Last gear in the drive that turns a welding robot's tool flange. Datum: rear face of the flange's crossed roller bearing, forwards positive; mm.

- Pinion: module 1, 14 teeth, profile shift +0.3, axis 46 away, teeth from −17 to −5
- Bearing 70 × 86 × 8; its inner ring is up to 75 across at the face
- Tool flange enters the bearing from the front and ends at 2.3; eight M3 threads on a 62 circle. The screws must clamp the inner ring between flange and gear
- Shaft seal for a 55 journal, at −26 to −21
- Housing bore 82 from −21 forwards; behind the seal 56, to the housing's rear face at −30
- Torch hose passage: 50 clear
- Peak torque 25 N·m, 143 rpm, endless turning, greased
- 400 a year

The pinion and the 46 mm centre distance ask for 78 teeth. The pinion's +0.3 shift keeps its 14 teeth from being undercut, so this gear takes −0.3 and the centre distance stays standard.

At the peak the teeth carry 25 / 0.039 = 640 N on a 10 mm face. I use 42CrMo4, turned from quenched and tempered tube, then hobbed. The teeth are induction hardened, since they face a hard pinion that turns 5.6 times as often.

One piece does three jobs round the 50 mm bore. The rear is a ground 55 mm journal for the seal. The teeth, 79.4 mm across, follow. In front a 74 mm shoulder bears on the inner ring, and a 2 mm pilot centres the gear in it.

The pilot ends 0.3 mm short of the flange. The eight M3 therefore clamp the ring, not metal on metal. Their heads are sunk 4 mm into the rear of the toothed rim, just outside the journal.

The journal's last 3 mm taper from 55 to 52 mm, since this end enters the seal as the gear goes in. A 0.3 mm chamfer alone would meet the seal at 54.4 mm across, and could fold or cut the lip. The taper ends at −26, where the seal begins, so the lip runs on the full 55 mm. Its edges are polished smooth. At 52 mm, 1 mm of wall is left round the passage.

The model, in build123d:

```python
"""Ring gear. z points forwards; the brief's datum, the bearing's rear face, is at z = 130."""

import math
from collections import namedtuple
from build123d import *

PASSAGE = 50
PLAY = 0.02
LEAD = 0.5  # lead-in chamfer
CLEAR = {3: 3.4, 4: 4.5, 5: 5.5, 6: 6.6, 8: 9, 10: 11}
SINK = {3: 6, 4: 8, 5: 10, 6: 11, 8: 15, 10: 18}
POINT = 140  # drill point


def polar(r, angle, centre=(0, 0)):
    return centre[0] + r * math.cos(math.radians(angle)), centre[1] + r * math.sin(math.radians(angle))


def circle_of(pcd, count, first=0, centre=(0, 0)):
    return [polar(pcd / 2, first + 360 * k / count, centre) for k in range(count)]


def top(z, x=0, y=0):
    return Plane((x, y, z), (1, 0, 0), (0, 0, 1))


def under(z, x=0, y=0):
    return Plane((x, y, z), (1, 0, 0), (0, 0, -1))


def spots(plane, points):
    return [plane.location * Pos(*p) for p in points]


def band(outline):
    """The face inside an outline: arcs and their tangents."""
    if len(outline) == 1:
        return Face(Wire.make_circle(outline[0][2], top(0, *outline[0][:2])))
    pairs = list(zip(outline, outline[1:] + outline[:1]))
    leave = [math.degrees(math.atan2(b[1] - a[1], b[0] - a[0]) - math.acos((a[2] - b[2]) / math.dist(a[:2], b[:2]))) for a, b in pairs]
    edges = []
    for k, (a, b) in enumerate(pairs):
        sweep = (leave[k] - leave[k - 1]) % 360 - 360 * (a[2] < 0)
        edges.append(Edge.make_three_point_arc(*(polar(a[2], leave[k - 1] + sweep * f, a) for f in (0, 0.5, 1))))
        edges.append(Edge.make_line(polar(a[2], leave[k], a), polar(b[2], leave[k], b)))
    return Face(Wire(edges))


def steps(start, *rows):
    """A turned contour as (r, z) from z = start: rows of (diameter, to z), or (diameter, to diameter, to z) for a cone."""
    points = []
    for row in rows:
        for p in ((row[0] / 2, start), (row[-2] / 2, row[-1])):
            if p not in points:
                points.append(p)
        start = row[-1]
    return points


Turned = namedtuple("Turned", "outside inside chamfer", defaults=(None, LEAD))


def contour(piece):
    """The half section of a turned piece, with its square edges chamfered."""
    inside = piece.inside or [(0, piece.outside[0][1]), (0, piece.outside[-1][1])]
    loop, out = piece.outside + inside[::-1], []
    for a, b, c in zip(loop[-1:] + loop[:-1], loop, loop[1:] + loop[:1]):
        u, v = Vector(a) - Vector(b), Vector(c) - Vector(b)
        if piece.chamfer and b[0] and v.cross(u).Z > 0 and abs(u.dot(v)) < 1e-9 and min(u.length, v.length) > 1.9 * piece.chamfer:
            out += [tuple(Vector(b) + w.normalized() * piece.chamfer)[:2] for w in (u, v)]
        else:
            out.append(b)
    return out


def half(piece):
    """The sketch that a turned piece is revolved from."""
    return Plane.XZ * Face(Wire.make_polygon(contour(piece) if isinstance(piece, Turned) else piece))


Cut = namedtuple("Cut", "kind plane at d depth over lead pitch through island", defaults=(0, 0, 0, 0, 0, False, 0))


def seat(plane, at, d, depth, lead=0, over=0):
    """A bore, counterbore or spot face with a flat floor."""
    return Cut("seat", plane, at, d, depth, over, lead)


def drilled(plane, at, d, depth, over=0):
    return Cut("drill", plane, at, d, depth, over)


def pilot_hole(c):
    """Diameter and depth of the drill for a hole."""
    if c.kind == "tap":
        return round(c.d - c.pitch + 0.01, 1), c.depth + 3 * c.pitch
    return (c.d - 0.2, c.depth + 1.5) if c.kind == "ream" else (c.d, c.depth)


def chips(c):
    """The solids that a feature takes away."""
    r = c.d / 2
    if c.kind in ("face", "pocket", "slot", "shoulder"):
        floor = band([(0, 0, r)]) - band([(0, 0, c.island / 2)]) if c.island else band(c.at)
        return [Solid.extrude(c.plane * floor, c.plane.z_dir * c.over)]
    side = [(r + c.lead + 0.1, 0.1), (r, -c.lead), (r, -c.depth)] if c.lead else [(r, c.over), (r, -c.depth)]
    if c.kind in ("seat", "back"):
        side.append((0, -c.depth))
    else:
        d, depth = pilot_hole(c)
        side += [(d / 2, -c.depth), (d / 2, -depth)] * (d < c.d) + [(0, -depth - d / 2 / math.tan(math.radians(POINT / 2)))]
    tool = Solid.revolve(half([(0, side[0][1]), *side]), 360, Axis.Z)
    return [place * tool for place in spots(c.plane, c.at)]


def machine(cuts):
    """Takes the features out of the part that is being built: faces and seats, then all holes."""
    holes = [c for c in cuts if c.kind in ("drill", "ream", "tap")]
    for group in [[c] for c in cuts if c not in holes] + [holes] * bool(holes):
        add([solid for c in group for solid in chips(c)], mode=Mode.SUBTRACT, clean=False)


HEAD_REAR = 100
HEAD_FACE = 133
Gear = namedtuple("Gear", "module teeth shift")
RING_GEAR = Gear(1, 78, -0.3)
BACKLASH = 0.01
GEAR_FROM = 114
GEAR_TO = 124
A6_BEARING = (70, 86, 8)
REAR_SEAL = (55, 63, 5)
SEAL_LEAD = (52, 3)  # the taper that opens the seal's lip: diameter at the journal's rear end, length; edges polished
A6_BEARING_X = HEAD_FACE - 3
GEAR_SINK = 4
GEAR_SCREWS = circle_of(62, 8)
RING_BLANK = Turned(steps(HEAD_REAR + 1, (SEAL_LEAD[0], REAR_SEAL[0], HEAD_REAR + 1 + SEAL_LEAD[1]), (REAR_SEAL[0], GEAR_FROM), (RING_GEAR.teeth + 2 + 2 * RING_GEAR.shift, GEAR_TO), (74, A6_BEARING_X), (A6_BEARING[0] - PLAY, A6_BEARING_X + 2)),
                    steps(HEAD_REAR + 1, (PASSAGE, A6_BEARING_X + 2)), 0.3)
RING_GEAR_CUTS = [seat(under(GEAR_FROM), GEAR_SCREWS, SINK[3], GEAR_SINK), drilled(top(A6_BEARING_X + 2), GEAR_SCREWS, CLEAR[3], 15)]


def tooth_gap(g, teeth, over=0.3):
    """The gap between two involute teeth, on +x, for a wheel of so many teeth."""
    pitch, angle = g.module * teeth / 2, math.radians(20)
    base, root, tip = pitch * math.cos(angle), pitch + g.module * (g.shift - 1.25), pitch + g.module * (g.shift + 1 + over)
    involute = lambda a: math.tan(a) - a
    width = (math.pi * g.module / 2 - 2 * g.shift * g.module * math.tan(angle) + BACKLASH) / (2 * pitch)
    low = max(base, root)
    flank = [polar(r, math.degrees(width - involute(angle) + involute(math.acos(min(base / r, 1))))) for r in (root, low, (3 * low + tip) / 4, (low + tip) / 2, tip)]
    other = [(x, -y) for x, y in flank]
    edges = [Edge.make_spline([Vector(v) for v in side[1:]]) for side in (flank, other)] + [Edge.make_line(flank[k], other[k]) for k in (0, -1)]
    return Face(Wire(edges + [Edge.make_line(*side[:2]) for side in (flank, other) if low > root]))


piece = RING_BLANK
cuts = RING_GEAR_CUTS
gear = RING_GEAR

with BuildPart() as p:
    revolve(half(piece))
    machine(cuts)
    if gear:
        gap = Solid.extrude(top(GEAR_FROM - 1.01) * tooth_gap(gear, gear.teeth), (0, 0, GEAR_TO - GEAR_FROM + 2.02))
        with PolarLocations(0, gear.teeth):
            add(gap, mode=Mode.SUBTRACT)

result = p.part
```
